The image sensor of a drone's camera sits in a closed plastic housing and has to lose its heat through the rear. This piece closes that opening.

Datum: the camera's tilt axis, x toward the rear, y sideways, z up, in mm.
- The housing ends at x 6.5, where it is 24.5 wide and 21.1 high with 5 mm corners.
- Two 1.4 screws enter from behind at (y, z) = (-9.2, -7.3) and (9.2, 7.3).
- The sensor's board, 14.4 square, has its back at x 5.7 and is bonded to this piece.
- When the camera tilts, everything must stay within 15 of the tilt axis.
- Air reaches the rear face, at up to 45 C.
- It should be light, since small motors steady the camera, and it is visible.
- 150,000 a year.

Heat has to cross from a small sensor to moving air, which rules out a plastic lid. I choose an aluminium die casting, because pad, plate and fins then come as one piece with no joint between them.

An 8 mm square pad stands 0.8 mm forward of the plate and just reaches the sensor board at x 5.7. The plate is 1 mm thick and 0.1 mm smaller all round than the housing at its outer face. Its 5 degree draft takes back 0.09 mm of that by the joint, so with 0.1 mm of play at the screws and a coat of paint, an edge can stand about 0.1 mm proud there. The plate must be another 0.15 mm smaller all round before the die is cut, if no edge is to show.

Five upright fins, 13 mm long and 2.8 mm apart, rise 2.3 mm behind it. They are 0.9 mm wide at the tip and lean 4 degrees a side to leave the die. The furthest corner is about 13 mm from the tilt axis, inside the 15 mm allowed. The whole weighs about 2 g. Two plain 1.6 mm holes take the screws, and paint gives it the camera's colour.

The part in build123d (millimetres):

```python
"""Camera back."""

import math
from build123d import *

GIMBAL_WALL = 1.0
DRAFT = 0.7  # degrees, on bosses and ribs
CAMERA_ROWS = [(-11.5, 20, 17, 3.4), (-10.7, 21.6, 18.6, 4), (-7.5, 21.8, 18.8, 4.2), (-4.5, 24.2, 20.8, 5), (6.5, 24.5, 21.1, 5)]  # x, width, height, corner
CAMERA_SCREWS = [(-9.2, -7.3), (9.2, 7.3)]
SMALL = (1.1, 1.6, 3.1)


def tan(degrees):
    return math.tan(math.radians(degrees))


def post(x, y, z0, z1, d, draft=DRAFT):
    """A round boss or core that grows from z0 to z1, where it is d across."""
    plane = Plane((x, y, z0), x_dir=(0.6, 0.8, 0), z_dir=(0, 0, z1 - z0))
    if not draft:
        return Solid.make_cylinder(d / 2, abs(z1 - z0), plane)
    return Solid.make_cone(d / 2 + abs(z1 - z0) * tan(draft), d / 2, abs(z1 - z0), plane)


def hole(x, y, z0, z1, d):
    return post(x, y, z0, z1, d, 0)


def rib(x0, x1, y0, y1, z0, z1, draft=DRAFT, r=0):
    """A drafted block that grows from z0 to z1, where it has the sizes given; r rounds its upright edges."""
    (x0, x1), (y0, y1) = sorted((x0, x1)), sorted((y0, y1))
    grow = abs(z1 - z0) * tan(draft)
    return Solid.make_loft([rounded_box(x0 - g, x1 + g, y0 - g, y1 + g, z, r and r + g) for g, z in ((grow, z0), (0, z1))], True)


def rounded_box(x0, x1, y0, y1, z, r):
    wire = Wire.make_polygon([(x0, y0, z), (x1, y0, z), (x1, y1, z), (x0, y1, z)])
    return Face(wire).fillet_2d(r, Face(wire).vertices()).outer_wire() if r else wire


back, w, h, r = CAMERA_ROWS[-1]
with BuildPart() as cover:
    add(Plane.YZ * rib(-w / 2 + 0.1, w / 2 - 0.1, -h / 2 + 0.1, h / 2 - 0.1, back, back + GIMBAL_WALL, 5, r))
    add(Plane.YZ * rib(-4, 4, -4, 4, back, back - 0.8, 8, 1))  # takes the sensor's heat
    for y in (-5.6, -2.8, 0, 2.8, 5.6):
        add(Plane.YZ * rib(y - 0.45, y + 0.45, -6.5, 6.5, back + 0.9, back + 3.3, 4))
    add([Plane.YZ * hole(y, z, back - 1, back + 2, SMALL[1]) for y, z in CAMERA_SCREWS], mode=Mode.SUBTRACT)

result = cover.part
```
